This is the fixed frame of an outrunner drone motor: it carries stator and bearings. Datum: its mounting face, z up.

- Below: flat deck with a 28 mm pilot hole 3.3 deep; four M4 screws on a 40 mm circle at 45°, reaching 6 mm in; a 3 mm dowel at radius 26, 225°.
- Bearings: two 12 × 24 × 6, at z = 0 to 6 and 23.5 to 29.5.
- Stator core: bore 58, from z = 7.75 to 26.25, with a 6.4 mm round key tab standing 0.8 into the bore on +x.
- Wires under the core reach down to z = 2.7, outside radius 30. Three leads go down at x = 0 and ±9, y = 33.5, in a grommet whose head is 27 × 12 × 1.5.
- Turning parts: 92 mm ring from z = 8 up; collar of bore 31 from z = 22 up.
- Loads: 150 N upward through the lower bearing, 5.2 N m through the core, 5 N m tilting.
- Cooling air must reach the stator slots; rain must drain.
- 1,500 yearly.

Everything that sets the motor's air gap sits on this piece, so it is turned from 6061-T6 with both bearing seats bored in one chucking. Inlets, drains and keyway are milled afterwards.

The column is 30 across, which leaves 0.5 to the turning collar. Its seats are 23.98, 0.02 tight on the bearings, on each side of a 21.5 step. Upward thrust presses the lower bearing against that step. Heat loosens the fit, so retaining compound goes in as well.

The stator seat is 57.96 across and as long as the core. Bonded over that length, 5.2 N m puts only 0.05 MPa on the glue.

Two inlets, 30 × 5, go through rim and floor down to the deck, so they also let water out. The hub's floor is closed apart from two 3 mm drains, which makes the air rise through the slots. That floor is 7 thick at the four M4 threads. The outer floor is 1.5, which leaves 1.2 under the wires.

The part in CadQuery (millimetres):

```python
"""Motor base."""

from math import cos, hypot, radians, sin
import cadquery as cq

LEAD_IN = 0.4
BREAK = 0.3
DIAGONALS = (45, 135, 225, 315)
PORT_L, PORT_W, PORT_CORNER = 25, 10, 3.2  # the phase plug passes this port in the deck, so the motor comes off whole
MOTOR_D, RED_H = 92, 7.5
RED_BORE, FLOOR_T = 87, 1.5
INLET_X, INLET_W, INLET_H, INLET_CORNER = 20, 30, 5, 4  # two openings in line with the arm let air in and water out
PILOT_D, PILOT_H, PILOT_PLAY, COLUMN_D, COLUMN_TOP = 28, 3, 0.04, 30, 29.5
DRAIN_X, DRAIN_D = 23.5, 3  # from the hub's hollow into each inlet
MOTOR_PCD = 40
HUB_FLOOR = 7
SEAT_BORE, SEAT_PLAY, SEAT_SHOULDER_D = 54, 0.04, 59.2
DOWEL_D = 3
DOWEL_R = 26
DOWEL_IN_BASE = 4.5
BEARING_D = 24
BEARING_W = 6
STEP_BORE = 21.5
BEARING_SEAT_D = BEARING_D - 0.02  # N7 grips to 89 C, and retaining compound holds the rings to 175 C
STATOR_BORE = 58
STACK_H = 18
EPOXY = 0.25
TOOTH_W = 2.8
KEY_D, KEY_H, KEY_PLAY = 6.4, 0.8, 0.1
WIRE_D = 1.2  # six strands of 0.5 in hand, drawn as one wire of their section
FIRST_TURN_R = 33.4
VARNISH = 0.03
ROTOR_GAP = 0.5
FLANGE = 1
STACK_FOOT = RED_H + ROTOR_GAP
SEAT_FOOT, CORE_H = STACK_FOOT - EPOXY, STACK_H + 2 * EPOXY
KEY_R = STATOR_BORE / 2 + KEY_D / 2 - KEY_H
COIL_Y = TOOTH_W / 2 + EPOXY + VARNISH + WIRE_D / 2
PORT_Y = hypot(FIRST_TURN_R, COIL_Y)


def polar(r, angle):
    a = radians(angle)
    return r * cos(a), r * sin(a)


MOTOR_SCREWS = [polar(MOTOR_PCD / 2, a) for a in DIAGONALS]
DOWEL_AT = polar(DOWEL_R, DIAGONALS[2])
DRAINS = [(DRAIN_X, 0), (-DRAIN_X, 0)]


def half_section(*points):
    """The outline of a turned piece from (radius, z) or (radius, z, chamfer)."""
    outline = []
    for before, here, after in zip(points[-1:] + points[:-1], points, points[1:] + points[:1]):
        corner = cq.Vector(*here[:2])
        if here[2:]:
            outline += [corner + (cq.Vector(*p[:2]) - corner).normalized() * here[2] for p in (before, after)]
        else:
            outline.append(corner)
    return cq.Workplane("XZ").polyline(outline).close()


seat_r, seat_top, pilot_r = (STATOR_BORE - SEAT_PLAY) / 2, SEAT_FOOT + CORE_H, (PILOT_D - PILOT_PLAY) / 2
base = half_section(
    (BEARING_SEAT_D / 2, -PILOT_H, LEAD_IN), (pilot_r, -PILOT_H, LEAD_IN), (pilot_r, 0), (MOTOR_D / 2, 0), (MOTOR_D / 2, RED_H, BREAK),
    (RED_BORE / 2, RED_H), (RED_BORE / 2, FLOOR_T), (SEAT_SHOULDER_D / 2, FLOOR_T), (SEAT_SHOULDER_D / 2, SEAT_FOOT),
    (seat_r, SEAT_FOOT), (seat_r, seat_top, LEAD_IN), (SEAT_BORE / 2, seat_top), (SEAT_BORE / 2, HUB_FLOOR),
    (COLUMN_D / 2, HUB_FLOOR), (COLUMN_D / 2, COLUMN_TOP, LEAD_IN), (BEARING_SEAT_D / 2, COLUMN_TOP, LEAD_IN),
    (BEARING_SEAT_D / 2, COLUMN_TOP - BEARING_W), (STEP_BORE / 2, COLUMN_TOP - BEARING_W), (STEP_BORE / 2, BEARING_W), (BEARING_SEAT_D / 2, BEARING_W),
).revolve(360, (0, 0, 0), (0, 1, 0))

# the inlets go through rim and floor down to the deck; the hub is shut, so the air has to rise through the slots
inlet = (
    cq.Workplane("XY")
    .box(MOTOR_D / 2 - INLET_X + INLET_CORNER, INLET_W, INLET_H, centered=(False, True, False))
    .edges("|Z").fillet(INLET_CORNER)
    .translate((INLET_X, 0, 0))
)
base = base.cut(inlet).cut(inlet.mirror("YZ"))
base = base.cut(cq.Workplane("XY").pushPoints(DRAINS).circle(DRAIN_D / 2).extrude(COLUMN_TOP))

port_grown = FLANGE + BREAK
port = (
    cq.Workplane("XY")
    .box(PORT_L + 2 * port_grown, PORT_W + 2 * port_grown, FLOOR_T + BREAK, centered=(True, True, False))
    .edges("|Z").fillet(PORT_CORNER + port_grown)
    .translate((0, PORT_Y, 0))
)
base = base.cut(port)

key = (
    cq.Workplane("XY", origin=(0, 0, SEAT_FOOT))
    .center(KEY_R, 0)
    .circle((KEY_D + KEY_PLAY) / 2)
    .extrude(seat_top - SEAT_FOOT)
)
base = base.cut(key)
base = base.cut(cq.Workplane("XY").pushPoints(MOTOR_SCREWS).circle(4 / 2).extrude(COLUMN_TOP))
base = base.cut(cq.Workplane("XY").pushPoints([DOWEL_AT]).circle(DOWEL_D / 2).extrude(DOWEL_IN_BASE + 1))

result = base
```
